In a push-in terminal, this spring presses a solid wire of 0.5 to 2.8 mm up against the underside of a copper shelf and must keep a 4 mm² wire from being pulled out by 60 N and a 6 mm² wire by 80 N. With the datum on that underside at the release button's axis, a contact pad 1.35 mm square stands 0.15 mm down from the shelf, centred 1.45 mm inward; the wire comes in level from the outer side and stops at an upright copper face 4.5 mm inward, which offers a 1.7 mm stud, 3.1 mm down, for riveting; the floor of the space is 7.65 mm down and its width 5.6 mm. To free the wire, two button legs, 3.65 mm apart and 0.6 mm thick, start 1.3 mm below the shelf and move down 2.75 mm, which must open a 3.1 mm gap, and the spring must lift the button again; 4.48 million are needed a year.

The spring needs a long elastic path in a small space, so it is a looped strip: 301 stainless, 0.35 x 4.8 mm, stamped and formed across the grain.

The heel has a 1.8 mm hole for the stud. From it a support runs outward to a loop of 1.5 mm inside radius, and the strip returns to a tongue that meets the shelf at 52°. A wire pushed in bends the tongue down; a wire pulled out drags its edge tighter. The force on 4 mm² is estimated at 23 N, so holding 60 N relies on that bite; both pull-out forces must be tested.

The program draws the spring as fitted, its edge on the shelf. Formed to that shape it would touch the shelf without force and hold thin wires too weakly, and the first full stroke could set it back by up to 2.5°, about 0.2 mm at the edge. The loop is therefore formed 6° more open than fitted, the program's PRELOAD, and preset with one full stroke, which leaves 3.5° of preload; the 23 N counts on it. Unfitted, the edge stands up to about 0.4 mm higher, so it is held down as the spring goes under the shelf.

The tongue is 3.4 mm wide to pass between the button's legs. Ears 0.7 mm wide beside it are bent level, 1.3 mm below the shelf, and take the push on rounded backs.

Support and heel narrow to 2.8 mm to share the bending. The other bends are 1.4 mm inside, four times the thickness, to avoid cracking hard strip.

CAD program (build123d, mm):

```python
"""Clamp spring."""

from math import cos, radians, sin
from build123d import *

RISER = -4.5  # the wire's stop
STUD_D = 1.7
STUD_Z = -3.1  # clear of the bends
SPRING_T, SPRING_W = 0.35, 4.8
SPRING_R = 4 * SPRING_T
LOOP, LOOP_R = (4.5, -5.65), 1.5
HEEL_TOP, HEEL_HOLE_D, SUPPORT_SLOPE = -1.6, STUD_D + 0.1, 7
SUPPORT_W, SUPPORT_TAPER = 2.8, 2.5  # narrowed as its bending moment falls
LEG_L, LEG_SLOPE, EAR_L = 3.1, 24, 0.4
TONGUE_W, TONGUE_SLOPE = 3.4, 52
PRELOAD = 6  # degrees that the loop is formed more open than drawn here, as fitted; preset it with one full stroke, which leaves 3.5
BUTTON_TIP = -1.3
TONGUE_L = ((SPRING_R + SPRING_T) * (1 - cos(radians(TONGUE_SLOPE))) - BUTTON_TIP) / sin(radians(TONGUE_SLOPE))
ON_FACE = (Align.CENTER, Align.CENTER, Align.MIN)


def profile(corners):
    with BuildSketch() as sketch:
        with BuildLine():
            FilletPolyline([corner[:2] for corner in corners], radius=[(*corner, 0)[2] for corner in corners], close=True)
        make_face()
    return sketch.sketch


def spring_runs():
    """From the heel on the riser to the tongue's edge on the shelf: the flats, and the bends between them (angle, inside radius)."""
    h = SPRING_T / 2
    a, b, c = map(radians, (SUPPORT_SLOPE, LEG_SLOPE, TONGUE_SLOPE))
    bend_r, loop_r = SPRING_R + h, LOOP_R + h
    support = (LOOP[0] - loop_r * sin(a) - (RISER + h + bend_r * (1 - sin(a)))) / cos(a)
    heel = HEEL_TOP - (LOOP[1] - loop_r * cos(a) + support * sin(a) + bend_r * cos(a))
    knee = LOOP[1] + loop_r * cos(b) + LEG_L * sin(b) + bend_r * (cos(b) - cos(c))
    tongue = (-h * cos(c) - knee) / sin(c)
    bends = [(90 - SUPPORT_SLOPE, SPRING_R), (180 + SUPPORT_SLOPE - LEG_SLOPE, LOOP_R), (LEG_SLOPE - TONGUE_SLOPE, SPRING_R)]
    return [heel, support, LEG_L, tongue], bends


flats, bends = spring_runs()
with BuildPart() as spring:
    with BuildSketch(Plane.XZ):
        with BuildLine():
            runs = [PolarLine((RISER + SPRING_T / 2, HEEL_TOP), flats[0], -90)]
            for flat, (angle, r) in zip(flats[1:], bends):
                bend = JernArc(runs[-1] @ 1, runs[-1] % 1, r + SPRING_T / 2, angle)
                runs.append(Line(bend @ 1, bend @ 1 + (bend % 1) * flat))
        trace(line_width=SPRING_T)
    extrude(amount=SPRING_W / 2, both=True)
    # The tongue passes between the button's legs. Support and heel are narrower, to share the bending.
    heel, support, _, tongue = runs
    root, reach = tongue @ 1 - (tongue % 1) * TONGUE_L, flats[0] + flats[1]
    for start, way, width, taper in ((root, tongue % 1, TONGUE_W, 0), (support @ 1, -(support % 1), SUPPORT_W, SUPPORT_TAPER),
                                     (heel @ 1, -(heel % 1), SUPPORT_W, 0)):
        with BuildSketch(Plane((start.X, 0, start.Y), x_dir=(way.X, 0, way.Y), z_dir=(-way.Y, 0, way.X))):
            add(profile([(0, SPRING_W / 2), (taper, width / 2), (reach, width / 2), (reach, SPRING_W / 2)]))
            mirror(about=Plane.XZ)
        extrude(amount=LOOP_R, both=True, mode=Mode.SUBTRACT)
    # The button's legs slide on the round backs of the ears.
    with BuildSketch(Plane.XZ.offset(TONGUE_W / 2), Plane.XZ.offset(-SPRING_W / 2)):
        with BuildLine():
            ear = JernArc(root, tongue % 1, SPRING_R + SPRING_T / 2, TONGUE_SLOPE)
            PolarLine(ear @ 1, EAR_L, 180)
        trace(line_width=SPRING_T)
    extrude(amount=(SPRING_W - TONGUE_W) / 2, dir=(0, -1, 0))
    with Locations(Plane((RISER, 0, STUD_Z), z_dir=(1, 0, 0))):
        Cylinder(HEEL_HOLE_D / 2, SPRING_T, align=ON_FACE, mode=Mode.SUBTRACT)

result = spring.part
```
